Pairs of these wheels carry a robot on the inside of its rubber track, astride a row of guide lugs. The axis is 78 mm above ground and the track 25 mm thick; measured outward from the track's middle, the lugs reach 33 mm and the band 75 mm, a fixed hub of 42 mm diameter ends at 52 mm, and a knurled metal boss of 30.1 mm diameter fills the wheel's centre, its 50 mm flange bearing at 67 mm. Each wheel takes 800 N with its spring fully shut and 280 N sideways from the lugs, at 250 rpm in mud and grit. Yearly need: 120.

Axis height less track thickness gives a radius of 53 mm. The rim runs from 36 to 70 mm, which leaves 3 mm to the lugs and 5 mm to the band's edge.

I turn the wheel from PA6 bar. Nylon is light, does not rust and is kind to the rubber, and 120 wheels a year do not pay for a mould.

The hub's end has to be kept from grit without another seal. A recess 45 mm wide and 18 mm deep swallows it with 1.5 mm of gap round it and 2 mm at its end, as a simple labyrinth.

Beyond the recess about 12 mm of bore grips the boss. 800 N there is 800 / (30 × 12) = 2.2 MPa on average. The lugs' 280 N at the tread tips the wheel with 280 × 53 = 14 800 N mm; if the bore held that alone, its ends would see another 6 × 14 800 / (30 × 12²) = 21 MPa. Together that is about 23 MPa, half of the 45 MPa or so at which damp PA6 yields, and the boss's flange takes a share, so the nylon holds. The outer face is dished by 3 mm, so the boss's flange seats below the rim.

Six 17 mm holes save weight and leave 10.5 mm of material to the tread and 3 mm to the recess.

The part in FreeCAD (millimetres):

```python
"""Road wheel. z = 0 is its inner face, 36 mm out from the track's middle, and z points outward."""

import math
import FreeCAD as App
import Part
from FreeCAD import Vector


ROAD_R = 53
WHEEL_IN, WHEEL_W, WHEEL_DISH, WHEEL_BORE = 36, 34, 3, 30
ROAD_HOLES = (34, 17)
HUB_D = 42
HUB_HALF = 52
WHEEL_WEB = HUB_HALF + 2 - WHEEL_IN


def turned(profile):
    """Revolves corners (r, z) or (r, z, chamfer) about z."""
    spots, cut = [Vector(c[0], 0, c[1]) for c in profile], []
    for k, (corner, p) in enumerate(zip(profile, spots)):
        if len(corner) > 2:
            for q in (spots[k - 1], spots[(k + 1) % len(spots)]):
                cut.append(p + (q - p).normalize() * corner[2])
        else:
            cut.append(p)
    face = Part.Face(Part.makePolygon(cut + [cut[0]]))
    return face.revolve(Vector(0, 0, 0), Vector(0, 0, 1), 360)


r = ROAD_R
pierced = ROAD_HOLES

web, dish = WHEEL_WEB, WHEEL_W - WHEEL_DISH
part = turned([(HUB_D / 2 + 1.5, 0, 1), (r, 0, 2), (r, WHEEL_W, 2), (r - 6, WHEEL_W), (r - 6 - WHEEL_DISH, dish), (WHEEL_BORE / 2, dish, 1), (WHEEL_BORE / 2, web), (HUB_D / 2 + 1.5, web)])
for k in range(6):
    a = math.radians(30 + 60 * k)
    spot = Vector(pierced[0] * math.cos(a), pierced[0] * math.sin(a), -1)
    part = part.cut(Part.makeCylinder(pierced[1] / 2, WHEEL_W + 2, spot))

result = part
Part.show(result)
```
